Inside a robot's turret, the lead to the base motor needs a fixed point just before its plug. Design the bracket that holds its clip.

Datum: the turret's level floor, z = 0.

- Floor threads: two M5, 10 mm deep, at (x, y) = (17, 2) and (17, 14).
- Lead: a 10 mm bundle running parallel to y, centred at x = −7.3, z = 38.
- Clip: cushioned, with its flat foot on the plane x = 0. One M5 screw at y = 4, z = 26.5.
- A wall stands at x = 30.
- The floor screws are tightened from above and must stay within reach once the clip is on.
- The turret swings at 175°/s, but the lead does not move against it.
- Quantity: 300 a year.

The clip wants an upright face and the threads lie in the floor, so the part is an L: one laser-cut strip of 3 mm S355, folded once and powder-coated.

The upright is 44 mm high, which backs the clip up to the lead. The foot is 26 mm long and ends 4 mm before the wall. The strip is 44 mm wide.

The clip's hole is plain, 5.5 mm, because a lock nut holds better under vibration than a thread in 3 mm sheet. Nut and screw end stand about 7 mm behind the upright. The floor screws sit 14 mm behind it, so a key still reaches them from above. The inside bend radius equals the sheet thickness.

The part in CadQuery (millimetres):

```python
"""Cable guard."""

import cadquery as cq

CLEAR = {3: 3.4, 4: 4.5, 5: 5.5, 6: 6.6, 8: 9, 10: 11, 16: 18}

CLIP_ARM = 6.5
BRANCH_D = 10

GUARD_HOLES = [(17, 14), (17, 2)]
GUARD_CLIP = (4, 38)  # y, z on the upright leg
FOOT, HEIGHT, WIDTH, T = 26, 44, 44, 3

# the screw of the P-clip sits below the clip
clip_screw = (GUARD_CLIP[0], GUARD_CLIP[1] - BRANCH_D / 2 - CLIP_ARM)

# bent strip
part = (
    cq.Workplane("XZ")
    .polyline([(FOOT, 0), (0, 0), (0, HEIGHT), (T, HEIGHT), (T, T), (FOOT, T)])
    .close()
    .extrude(WIDTH / 2, both=True)
    .edges(cq.selectors.NearestToPointSelector((0, 0, 0)))
    .fillet(2 * T)
    .edges(cq.selectors.NearestToPointSelector((T, 0, T)))
    .fillet(T)
)

# foot and clip holes
foot = cq.Workplane("XY").pushPoints(GUARD_HOLES).circle(CLEAR[5] / 2).extrude(T + 1, both=True)
clip = cq.Workplane("YZ").pushPoints([clip_screw]).circle(CLEAR[5] / 2).extrude(T + 1, both=True)

result = part.cut(foot).cut(clip)
```
